A robot vacuum's bumper slides back when it meets furniture. Two fixed guides carry it, and this part is one guide. Heights are from the floor, on the guide's axis.

- The bumper's arm, 2.5 mm thick, lies at 40.3 mm. Its slot is 9.7 mm wide and 13.1 mm long overall with round ends, and must allow 4 mm of travel.
- Base: a web from 36.6 to 38.8 mm with a 9.3 mm hole, reached from below through a 13 mm well.
- Top shell: a 6 mm boss ends at 62 mm, with a pilot hole for a 2.9 x 9.5 mm screw, head 5.5 mm.
- The bumper goes on after the shells are closed, so the guide is fitted from below, and comes out the same way for repair.
- When someone lifts the robot by its nose, its whole weight of 21 N can hang on one guide, across its axis.
- Thousands of touches, dust, no grease.
- 60,000 a year.

The slot's length less the travel leaves 9.1 mm, so the guide is a round sleeve about 9 mm across. That leaves some 0.3 mm of play on each side of the arm, enough for the bumper to rock. Acetal slides dry on the arm and is cheap to mould.

The sleeve goes up through the base's hole until its 12.4 mm flange meets the web, and its top meets the boss at 62 mm. It is held at both ends, so 21 N close above the web bends it with less than 1 MPa.

It is hollow, about 6 mm inside, and the screw's head passes up to a 2 mm end wall. The screw then needs only its normal length, and the wall stays thin enough to mould without sinks. The outside tapers slightly toward the top, for draft and easy entry. A flat on the flange keeps the gate's scar clear of the well.

CAD program (build123d, mm):

```python
"""Bumper sleeve."""

from build123d import *

WALL = 2.2  # shells
DRAFT = 0.7
CLEAR_D = 3.2
SLEEVE_D = 9
SLEEVE_TOP = 62
PEDESTAL_Z = 38.8
SLEEVE_FLAT = 5.5
CUT = Mode.SUBTRACT


def turned(points, mode=Mode.ADD):
    """A half section of (radius, height) points, revolved about z at each location."""
    with BuildPart() as feature:
        with BuildSketch(Plane.XZ):
            Polygon(*points, align=None)
        revolve(axis=Axis.Z)
    add(feature.part, mode=mode)


def prism(sketch, foot, end, mode=Mode.ADD, draft=DRAFT):
    """The sketch at height foot, narrowing by the draft toward height end."""
    with BuildPart() as feature:
        extrude(sketch, abs(end - foot), dir=(0, 0, 1), taper=draft)
        if end < foot:
            mirror(about=Plane.XY, mode=Mode.REPLACE)
    add(feature.part.moved(Location((0, 0, foot))), mode=mode)


def plate(sketch, z0, z1, mode=Mode.ADD):
    """The sketch between two heights, with square edges."""
    prism(sketch, min(z0, z1), max(z0, z1), mode, 0)


def oblong(size, at=(0, 0), r=0, grow=0):
    """Sketch of a rectangle, with round corners if r is given."""
    with BuildSketch() as sketch, Locations(at):
        if r:
            RectangleRounded(size[0] + 2 * grow, size[1] + 2 * grow, r + grow)
        else:
            Rectangle(size[0] + 2 * grow, size[1] + 2 * grow)
    return sketch.sketch


def between(x0, x1, y0, y1, r=0, grow=0):
    """Sketch of a rectangle, given by its sides."""
    return oblong((abs(x1 - x0), abs(y1 - y0)), ((x0 + x1) / 2, (y0 + y1) / 2), r, grow)


r, seat = SLEEVE_D / 2, PEDESTAL_Z - WALL
with BuildPart() as sleeve:
    turned([(r - 1.25, seat - 2), (r + 1.7, seat - 2), (r + 1.7, seat), (r + 0.05, seat), (r - 0.2, SLEEVE_TOP - 0.6), (r - 0.7, SLEEVE_TOP),
            (CLEAR_D / 2, SLEEVE_TOP), (CLEAR_D / 2, SLEEVE_TOP - 2), (r - 1.52, SLEEVE_TOP - 2)])
    plate(between(SLEEVE_FLAT, SLEEVE_D, -r, r), seat - 2, seat, CUT)  # a flat for the gate's scar

result = sleeve.part
```
